At the foot of each of a drone's four legs, this part joins the leg to a skid. The skid is a straight tube, 8 mm across, that passes through it with its axis 8 mm above the ground, which the part must not touch. The leg is a tube of 16 mm with a 14.4 mm bore. It leans 11 degrees along the skid from square, and its end is 11 mm from the skid's axis. A hard landing sends 147 N up through the part. It works in wet grass and grit, is in plain view, and is needed 1200 times a year.

Two tubes meet at an odd angle with a fairing between them. Milling that takes several set-ups; investment casting gives it in one shape, and 1200 a year can carry a wax tool. I use A356, polish it, and drill the skid's bore afterwards so that it is straight.

The barrel round the skid is 26 mm long and 12.5 mm across. Its underside is 8 - 6.25 = 1.75 mm off the ground, and its wall is 2.15 mm. The bore is 8.2 mm, for a 0.1 mm bond line.

The stem widens from the barrel to the leg's 16 mm and ends in a shoulder, so landing loads press on metal and don't shear the adhesive. Beyond it a 14.2 mm spigot enters the leg by 16 mm, which gives about 700 mm² of bond. It is hollow, with an 11 mm bore, to save mass. A 1 mm fillet joins stem and barrel.

The model, in CadQuery:

```python
"""T-joint."""

import math

import cadquery as cq

GLUE = 0.1  # bond line
LEAD = 0.5  # lead-in chamfers
LEG_D = 16
LEG_WALL = 0.8
LEG_SPLAY = 11  # the shin, along the skid
SKID_D = 8
TEE_L = 26
TEE_D = 12.5
TEE_BLEND = 1
TEE_SEAT = 11  # the leg's end above the skid's axis
TEE_SPIGOT = 16
TEE_BORE = 11
LEG_BORE = LEG_D - 2 * LEG_WALL


def tee_body():
    """The T-joint without the skid's bore: the skid runs along x, the leg leans toward -x."""
    pin, top, root = LEG_BORE / 2 - GLUE, TEE_SEAT + TEE_SPIGOT, TEE_D / 2 - 1
    floor = TEE_SEAT - 2
    bend = TEE_BLEND * (1 - math.sqrt(0.5))
    stem = (
        cq.Workplane("XZ")
        .moveTo(0, 0)
        .lineTo(root, 0)
        .lineTo(LEG_D / 2, floor)
        .lineTo(LEG_D / 2, TEE_SEAT)
        .lineTo(pin, TEE_SEAT)
        .lineTo(pin, top - LEAD)
        .lineTo(pin - LEAD, top)
        .lineTo(TEE_BORE / 2, top)
        .lineTo(TEE_BORE / 2, floor + TEE_BLEND)
        .threePointArc((TEE_BORE / 2 - bend, floor + bend), (TEE_BORE / 2 - TEE_BLEND, floor))
        .lineTo(0, floor)
        .close()
        .revolve(360, (0, 0, 0), (0, 1, 0))
        .rotate((0, 0, 0), (0, 1, 0), -LEG_SPLAY)
    )
    return (
        cq.Workplane("XY")
        .cylinder(TEE_L, TEE_D / 2)
        .edges("%CIRCLE")
        .chamfer(LEAD)
        .rotate((0, 0, 0), (0, 1, 0), 90)
        .union(stem)
        .edges("not (%CIRCLE or %LINE)")  # where the stem meets the skid's sleeve
        .fillet(TEE_BLEND)
    )


skid_bore = cq.Workplane("YZ").circle(SKID_D / 2 + GLUE).extrude(TEE_L, both=True)

result = tee_body().cut(skid_bore)
```
